In a universal joint that turns a robot's tool, this pin holds the cross in its yoke. Measured along the pin from the joint's centre, the yoke's two cheeks reach from 12.05 to 22 mm on either side. One is reamed 8 mm right through; the other is reamed 8 mm for its first 2 mm, then tapped M6. Between them the cross swings 45° each way on two bushes of 8.05 mm bore, which lie from 6.5 to 12 mm out. At full tilt the pin takes 14 N m across its axis. The joint is open to food-line washing and has to come apart with a common spanner. A hundred a year.

The pin must stand still in the yoke and run in the bushes, so one ground journal of 7.99 mm does both: close in the reamed cheeks, free in the 8.05 bushes.

14 N m over bushes 18.5 mm apart is about 760 N at each. The cheeks hold the pin at the middles of their reamed lengths, 13.05 mm out in the far one and 17.03 in the near one, with about 470 N each. In the near cheek that is 7.8 mm from the bush's middle, so the pin bends with 72 MPa, well within stainless 316.

The M6 end pulls the journal's shoulder against the step in the far cheek. The collar under the head stays 0.1 mm clear of the near cheek, so tightening can't draw the cheeks together and pinch the cross. The swinging cross drags the pin to and fro and could unscrew it, so the thread is set with food-grade threadlocker, of a grade that a spanner still undoes.

The head is an 8 mm hexagon, 3.5 high, because a socket would hold water. The thread runs out in a 4.6 mm groove, beyond the loaded length. The pin is turned, its hexagon milled and its journal ground.

CAD program (FreeCAD, mm):

```python
"""Cross pin."""

import math
import FreeCAD as App
import Part
from FreeCAD import Vector

CLOSE_PLAY = 0.01  # on diameter, of ground steel that stands still in steel
PITCH = {3: 0.5, 4: 0.7, 5: 0.8, 6: 1, 8: 1.25, 10: 1.5}
CROSS_BUSH = (8, 10, 5.5, 15, 1)  # bore, outside, length, flange, flange thickness
FORK_GAP = 24.1
YOKE_W = 44
CROSS_PIN_COLLAR, CROSS_PIN_HEX, CROSS_PIN_HEX_L = (11, 1), 8, 3.5
CROSS_PIN_THREAD, CROSS_PIN_SEAT, CROSS_PIN_GAP = 6, 2, 0.1  # the journal bears in both cheeks
CROSS_PIN_SHOULDER = -FORK_GAP / 2 - CROSS_PIN_SEAT


def section(points):
    """Half the section of a turned piece, as (radius, z)."""
    corners = [Vector(r, 0, z) for r, z in points]
    return Part.Face(Part.makePolygon(corners + corners[:1]))


def ring(bore, outside, z0, z1):
    return section([(bore / 2, z0), (outside / 2, z0), (outside / 2, z1), (bore / 2, z1)])


def thread_relief(d, pitch):
    """Diameter and length of the groove that a turned thread runs out in."""
    return d - 1.4 * pitch, 1.5 * pitch


def hex_corner(flats):
    return round(flats / math.cos(math.radians(30)) / 2, 1)


def hexagon_cut(flats, z, length):
    radius = flats / 2 / math.cos(math.radians(30))
    corners = [Vector(radius * math.cos(math.radians(a)), radius * math.sin(math.radians(a)), z)
               for a in range(0, 360, 60)]
    hexagon = Part.Face(Part.makePolygon(corners + corners[:1])).extrude(Vector(0, 0, length))
    return Part.makeCylinder(flats, length, Vector(0, 0, z)).cut(hexagon)


def cross_pin_section():
    journal, head, tip, seat = (CROSS_BUSH[0] - CLOSE_PLAY) / 2, hex_corner(CROSS_PIN_HEX), 0.2 - YOKE_W / 2, YOKE_W / 2 + CROSS_PIN_GAP
    collar = seat + CROSS_PIN_COLLAR[1]
    top = collar + CROSS_PIN_HEX_L
    return section([(0, tip), (CROSS_PIN_THREAD / 2 - 0.7, tip), (CROSS_PIN_THREAD / 2, tip + 0.7),
                    (CROSS_PIN_THREAD / 2, CROSS_PIN_SHOULDER),
                    (journal - 0.3, CROSS_PIN_SHOULDER), (journal, CROSS_PIN_SHOULDER + 0.3),
                    (journal, seat), (CROSS_PIN_COLLAR[0] / 2, seat), (CROSS_PIN_COLLAR[0] / 2, collar), (head, collar),
                    (head, top - 0.8), (head - 0.8, top), (0, top)])


groove, length = thread_relief(CROSS_PIN_THREAD, PITCH[CROSS_PIN_THREAD])
pin = cross_pin_section().revolve(Vector(0, 0, 0), Vector(0, 0, 1), 360)
relief = ring(groove, CROSS_BUSH[0], CROSS_PIN_SHOULDER - length, CROSS_PIN_SHOULDER)
pin = pin.cut(relief.revolve(Vector(0, 0, 0), Vector(0, 0, 1), 360))
pin = pin.cut(hexagon_cut(CROSS_PIN_HEX, YOKE_W / 2 + CROSS_PIN_GAP + CROSS_PIN_COLLAR[1], CROSS_PIN_HEX_L))

result = pin.removeSplitter()
Part.show(result)
```
